When someone pulls at the locked lid of a delivery robot, a claw holds it. The claw turns on a pin, and this upright carries the pin.

- It stands between a deck and a rim plate, each 3 mm thick, whose facing sides are 332 mm apart. Both have a 6.6 mm hole on the upright's axis.
- The pin is a plain 6 mm dowel to m6, 30 mm long. It lies level, 301 mm above the deck, and points sideways at the claw.
- The claw's middle plane is 22 mm from the upright's axis.
- Load: 264 N upward at the claw. The pin must stay put without a clip.
- Room from the axis: 26 mm forward to the cargo liner, 17 mm rearward to a recess in the rear panel.
- Damp air inside the body. 300 a year.

The pull acts 22 mm to the side, so the upright sees 264 N × 22 mm = 5.8 Nm besides a small tension. I take 16 mm round bar of 6061-T6, sawn to 332 mm. The pin's hole runs right through and is the weakest place; even if one side of it took the whole moment, the stress would be about 35 MPa, against a yield of some 240.

The hole is reamed to 5.98 mm. An m6 dowel is slightly over 6 mm, so it sits by its fit alone, gripped over nearly the full 16 mm. That leaves 14 mm of it free between the bar's face and the claw's middle.

Both ends are tapped M6, 13 mm deep, for one screw through each plate. The upper tapping drill stops 13 mm above the dowel's hole, so the two never meet. Round bar needs no machining on its outside: two saw cuts, two threads and one reamed hole finish it.

The model, in OpenSCAD:

```openscad
// Latch post. Carries the claw's pin, so that a pull on the lid goes to the deck and not through the servo that turns the claw.

$fn = 96;
eps = 0.01;

SHEET = 3;
DECK_Z = 297;
RIM_Z = 632;
POST_D = 16;
PITCH = 1;  // M6
PIN_PRESS = 0.02;  // a hole is reamed so much under an m6 pin that only its fit retains
LATCH_Z = 601;
LATCH_PIN = [6, 30];

// Hole from the XY plane down into the piece.
module bore(d, depth) {
    translate([0, 0, -depth])
        cylinder(d = d, h = depth + eps);
}

// Blind tapped hole, drilled two pitches deeper than the thread.
module tap(d, depth) {
    bore(d, depth);
    bore(d - PITCH, depth + 2 * PITCH);
}

DECK_TOP = DECK_Z + SHEET;
POST_L = RIM_Z - DECK_TOP;
POST_TAP = 13;

module make_post() {
    difference() {
        cylinder(d = POST_D, h = POST_L);
        translate([0, 0, POST_L])
            tap(6, POST_TAP);
        mirror([0, 0, 1])
            tap(6, POST_TAP);
    }
}

difference() {
    make_post();
    translate([POST_D / 2, 0, LATCH_Z - DECK_TOP])
        rotate([0, 90, 0])
            bore(LATCH_PIN[0] - PIN_PRESS, POST_D + eps);
}
```
